- Holds the end of a flexible wire conduit where 4 mm welding wire leaves its reel.
- The wire is live at 44 V; the steel stay under the socket is earthed.
- Datum: middle of the socket's footprint on the stay. Two M6 threads lie 17 to each side.
- The wire runs 64 above the stay, square to the line of the threads.
- Conduit: 11 outside. It must come out without taking the socket off.
- The reel's rim passes 61 from the datum.
- Wire pull: steady, a few tens of newtons. Flux dust.
- Twelve needed yearly.

Because the wire is live, the whole block is phenolic laminate, which insulates and still takes a thread. It is sawn from bar and drilled, with no mould to pay for.

The block is 50.8 by 38.1 mm and 78 mm high, which puts its top 14 mm over the wire line and leaves 8.4 mm of material above the conduit's bore for the set screw's thread. Even its corners stay about 31 mm clear of the reel. Two 7 mm holes run down its full height for long screws into the stay, with 8 mm of wall between them and the conduit.

The conduit sits 24 mm deep in an 11.2 mm bore. The bore ends in a cone, and a 7 mm hole beyond it lets the wire in from the reel. An M6 set screw from above pinches the conduit, so it can be released from outside.

The part in CadQuery (millimetres):

```python
"""Reel socket. The conduit comes in from +y, REEL_GUIDE_OUT above the foot; its bore ends in a cone, and a set screw pinches the conduit."""

import math
import cadquery as cq

T30 = 3.04

REEL_W = 100
REEL_BRAKE_T = 6
REEL_OUT = 2 * REEL_BRAKE_T + REEL_W + 2 * T30
CONDUIT_D, SOCKET, SOCKET_BORE, SOCKET_HOLE, SOCKET_SCREWS = 11, (50.8, 38.1, 14), 24, 7, [(-17, 0), (17, 0)]
STAY_BACK = 5
REEL_GUIDE_OUT = STAY_BACK + REEL_OUT / 2

out = REEL_GUIDE_OUT

width, length, over = SOCKET
r = CONDUIT_D / 2 + 0.1
mouth = (0, length / 2, out)

bore = (
    cq.Workplane("YZ", origin=mouth)
    .polyline([(0, 0), (0, r), (-SOCKET_BORE, r), (-SOCKET_BORE - r / math.tan(math.radians(59)), 0)])
    .close()
    .revolve(360, (0, 0), (1, 0))
)
cable_hole = cq.Workplane("XZ", origin=mouth).circle(SOCKET_HOLE / 2).extrude(length)

result = (
    cq.Workplane("XY")
    .box(width, length, out + over, centered=(True, True, False))
    .cut(bore)
    .cut(cable_hole)
    .faces(">Z")
    .workplane(origin=(0, 0, 0))
    .pushPoints(SOCKET_SCREWS)
    .hole(SOCKET_HOLE)
    .faces(">Z")
    .workplane(origin=(0, 0, 0))
    .pushPoints([(0, (length - SOCKET_BORE) / 2)])
    .hole(6, over)
)
```
